This gear turns a yarn winder's bobbin and is also the seat that the bobbin locks on. Measure z along its axle from the axle's collar.

The axle is 6 mm, with a retaining clip at z = 23.2. The gear rolls round a fixed pinion of 15 teeth, module 1, 20 degrees, 5 mm high, whose axis leans 33 degrees to the axle. The pitch point lies at z = 1.8, 26 mm from the axle. The arm that sets this distance scatters by about 0.3 mm.

The bobbin is a hollow barrel with an inside radius of 19.1 mm at z = 16, narrowing 2 degrees a side going up, and open to beyond z = 42. Its flange rests at z = 16. Two opposite ledges, each 56 degrees long and 21.3 to 27 mm from the axis, have their tops at z = 13.7. Each ledge springs from a wall at one end, and a bump 0.7 mm high on it leaves 9.4 mm up to that wall, to lock the bobbin. The bobbin must go on and off with a short twist.

A 20 N push can act at z = 95. Lint, no oiling; 100,000 a year.

A pitch radius of 26 mm at module 1 gives 52 teeth. The two axes lean, so I make a conical gear, 3.6 mm thick, whose teeth stand upright where they meet the straight pinion. They are cut back 0.2 mm, which gives room for the arm's scatter.

Acetal suits a gear that is also its own bearing and gets no oil. It is injection-moulded, and the bore is reamed to 6.15 mm. The hub is 23 mm long, so 0.15 mm of play lets the bobbin's top move only about 0.6 mm. The push adds 1.9 N m, or some 4 MPa at the bore's ends.

A tapered spigot follows the barrel up to z = 42 with 0.15 mm of clearance, which centres the bobbin and stops it rocking. Two lugs, 9 mm wide and 2.1 mm thick, sit between the barrel's foot and the ledges with 0.2 mm to spare. The gear is hollow above and below its deck, to keep the walls even.

The model, in CadQuery:

```python
"""Holder gear. A conical involute wheel, whose teeth stand upright where they meet the fixed pinion."""

from math import acos, atan, cos, pi, radians, sin, tan
import cadquery as cq

WALL = 2
RIB = 1.5
ROD = 6  # the axle's diameter
REAMED = ROD + 0.15
PRESSURE, BACKLASH = radians(20), 0.25
HEAD_MODULE = 1
Z_HOLDER = 52
HOLDER_SHIFT = -0.2
TILT = 33
LEAN = radians(TILT)
HOLDER_FACE, HOLDER_H, HOLDER_RIM_R, HUB_D, SPIGOT_H = 3.6, 23, 22, 10.5, 42
BAYONET_R, BAYONET_W, BAYONET_T = 23.2, 9, 2.1
BOBBIN_AT = 11  # its rim, above the holder gear's underside
FLANGE_H = 7
BARREL_R = 21
BARREL_TAPER = 2
BAYONET_Z = BOBBIN_AT + FLANGE_H - WALL  # the bobbin sits on the lugs


def half_tooth(module, teeth, shift, r, pressure=PRESSURE):
    """Half the angle that an involute tooth covers at radius r."""
    angle = acos(min(1, module * teeth / 2 * cos(pressure) / r))
    return (pi / 2 + 2 * shift * tan(pressure) - BACKLASH / 2 / module) / teeth + tan(pressure) - pressure - tan(angle) + angle


def gear_outline(module, teeth, shift=0, z=0, cone=0):
    """A level section of an involute gear whose teeth lean by cone."""
    radii = [module * (teeth / 2 + shift + h / cos(cone)) for h in (-1.25, -0.6, -0.2, 0.2, 0.6, 1)]
    flank = [(r, half_tooth(module, teeth, shift, r, atan(tan(PRESSURE) * cos(cone)))) for r in radii]

    def side_points(k, side):
        turn = 2 * pi * k / teeth
        return [cq.Vector(r * cos(turn + side * a), r * sin(turn + side * a), z) for r, a in flank]

    edges = []
    for k in range(teeth):
        up, down = side_points(k, -1), side_points(k, 1)
        following = side_points((k + 1) % teeth, -1)
        edges += [
            cq.Edge.makeSpline(up),
            cq.Edge.makeLine(up[-1], down[-1]),
            cq.Edge.makeSpline(down[::-1]),
            cq.Edge.makeLine(down[0], following[0]),
        ]
    return cq.Wire.assembleEdges(edges)


def barrel_r(z):
    """The bobbin's barrel, outside, at a height above the rim."""
    return BARREL_R - (z - FLANGE_H) * tan(radians(BARREL_TAPER))


foot, deck, top = (barrel_r(z - BOBBIN_AT) - WALL - 0.15 for z in (HOLDER_FACE, HOLDER_H, SPIGOT_H))

gear = cq.Solid.makeLoft([
    gear_outline(HEAD_MODULE, Z_HOLDER, HOLDER_SHIFT + (HOLDER_FACE / 2 - z) * tan(LEAN) / HEAD_MODULE, z, LEAN)
    for z in (0, HOLDER_FACE / 2, HOLDER_FACE)
])

# The spigot, with its drafted bore open at the top
bore = top - RIB - 0.3
bore_top = bore + (SPIGOT_H - HOLDER_H) * tan(radians(1))
spigot = (
    cq.Workplane("XZ")
    .polyline([(0, HOLDER_FACE), (foot, HOLDER_FACE), (top, SPIGOT_H), (bore_top, SPIGOT_H), (bore, HOLDER_H), (0, HOLDER_H)])
    .close()
    .revolve(360, (0, 0, 0), (0, 1, 0))
    .faces(">Z")
    .edges(cq.selectors.RadiusNthSelector(-1))
    .chamfer(0.6)
)

lugs = (
    cq.Workplane("XY", origin=(0, 0, BAYONET_Z))
    .circle(BAYONET_R)
    .extrude(-BAYONET_T)
    .intersect(
        cq.Workplane("XY", origin=(0, 0, BAYONET_Z))
        .rect(2 * BAYONET_R + 1, BAYONET_W)
        .extrude(-BAYONET_T)
    )
)

# The hollow underside, around the hub
web, roof = HOLDER_FACE - WALL, HOLDER_H - WALL
hollow = (
    cq.Workplane("XZ")
    .polyline([
        (HUB_D / 2, 0),
        (HOLDER_RIM_R, 0),
        (HOLDER_RIM_R - 0.5, web),
        (foot - WALL, web),
        (deck - WALL, roof - 1),
        (deck - WALL - 1, roof),
        (HUB_D / 2 + 0.3, roof),
    ])
    .close()
    .revolve(360, (0, 0, 0), (0, 1, 0))
)

holder = (
    cq.Workplane(obj=gear)
    .union(spigot)
    .union(lugs)
    .cut(hollow)
    .cut(cq.Workplane("XY").circle(REAMED / 2).extrude(SPIGOT_H))
)

result = holder
```
